- Trailing wheel of a small robot's caster.
- Datum: its axle, 12 above the floor, and the middle between the fork's legs.
- Axle: a fixed steel sleeve, 4.5 across and 18 long, which fills the space between the legs.
- Fork and pivot above leave a clear radius of 14 round the axle.
- Up to 6 N, 540 rpm at top speed. The wheel also scrubs sideways when the caster swings round.
- Vinyl and short carpet, no upkeep.
- 20,000 a year.

At 6 N and 540 rpm a plain bore on the steel sleeve is enough, and polypropylene runs on it without upkeep. The wheel is 24 across, as the axle height demands, and 12 wide.

The tread falls by 0.4 mm from the middle to the sides and its edges are rounded to 3 mm, so it scrubs round more easily when the caster swings. A solid wheel would sink in moulding. It therefore has a 3.4 mm tread, a 2.4 mm web near one face, and six ribs in the open side.

The hub is longer than the tread, 17.4 mm, and keeps the wheel central with 0.3 mm of float at each leg. Two core pins meet in the middle of the bore. It is 4.7 there and widens by 0.6 degrees towards both ends, so the wheel bears on its middle and can rock a little.

The model, in FreeCAD:

```python
"""Caster wheel. The face at +z is closed; the other is cored out between ribs."""

from math import radians, tan

import FreeCAD as App
import Part
from FreeCAD import Vector

DRAFT = 0.75  # degrees, on moulded walls
LEAD_IN = 0.3  # chamfer on both ends of the bore
PLAY = 0.2  # running clearance in a moulded bore
RIB_W = 1.4
SHAFT_DRAFT = 0.6  # degrees, in the bore, from its middle to both ends
STEEL_T = 1
FORK_W = 20
CASTER_D, CASTER_W, CASTER_CROWN, CASTER_EDGE_R, CASTER_TREAD, CASTER_STEP = 24, 12, 0.4, 3, 3.4, 0.7
CASTER_WEB, CASTER_HUB_D, CASTER_RIBS, CASTER_FLOAT = 2.4, 8.4, 6, 0.3
SLEEVE_D, SLEEVE_L = 4.5, FORK_W - 2 * STEEL_T


def turned(points):
    """A body of revolution about z through (radius, z) points."""
    outline = Part.makePolygon([Vector(x, 0, z) for x, z in [*points, points[0]]])
    return Part.Face(outline).revolve(Vector(0, 0, 0), Vector(0, 0, 1), 360)


def rib_outline(z, inset):
    """The rib's rectangle at height z, drawn in by inset on all sides."""
    x0, x1, y = hub_r - 1 + inset, well_r + 1 - inset, RIB_W / 2 - inset
    corners = [(x0, -y), (x1, -y), (x1, y), (x0, y), (x0, -y)]
    return Part.makePolygon([Vector(px, py, z) for px, py in corners])


def round_edges(shape, radius, low, high):
    """Fillet the circular edges whose own radius lies between low and high."""
    edges = [e for e in shape.Edges if isinstance(e.Curve, Part.Circle) and low < e.Curve.Radius < high]
    return shape.makeFillet(radius, edges)


r, side, hub_end = CASTER_D / 2, CASTER_W / 2, SLEEVE_L / 2 - CASTER_FLOAT
well_r, hub_r, web = r - CASTER_TREAD, CASTER_HUB_D / 2, side - CASTER_STEP - CASTER_WEB

rib_h = web + side - 2 * CASTER_STEP
rib = Part.makeLoft([rib_outline(web, 0), rib_outline(web - rib_h, rib_h * tan(radians(DRAFT)))], True, True)

face = [(r - CASTER_CROWN, side), (well_r, side), (well_r - CASTER_STEP, side - CASTER_STEP), (hub_r + 0.1, side - CASTER_STEP), (hub_r, hub_end), (0, hub_end)]
back = [(0, -hub_end), (hub_r, -hub_end), (hub_r + 0.2, web), (well_r - 0.2, web), (well_r, -side), (r - CASTER_CROWN, -side)]
wheel = turned([*back, (r, 0), *face])
wheel = round_edges(wheel, CASTER_EDGE_R, r - CASTER_CROWN - 0.01, r - CASTER_CROWN + 0.01)
wheel = round_edges(wheel, 0.6, hub_r + 0.05, well_r - 0.1)

ribs = [rib.rotated(Vector(0, 0, 0), Vector(0, 0, 1), i * 360 / CASTER_RIBS) for i in range(CASTER_RIBS)]
wheel = wheel.multiFuse(ribs).removeSplitter()

waist = (SLEEVE_D + PLAY) / 2
mouth = waist + hub_end * tan(radians(SHAFT_DRAFT))
bell = [(mouth, hub_end - LEAD_IN), (mouth + LEAD_IN, hub_end), (0, hub_end)]
wheel = wheel.cut(turned([*[(x, -z) for x, z in bell[::-1]], (waist, 0), *bell]))

result = wheel
Part.show(result)
```
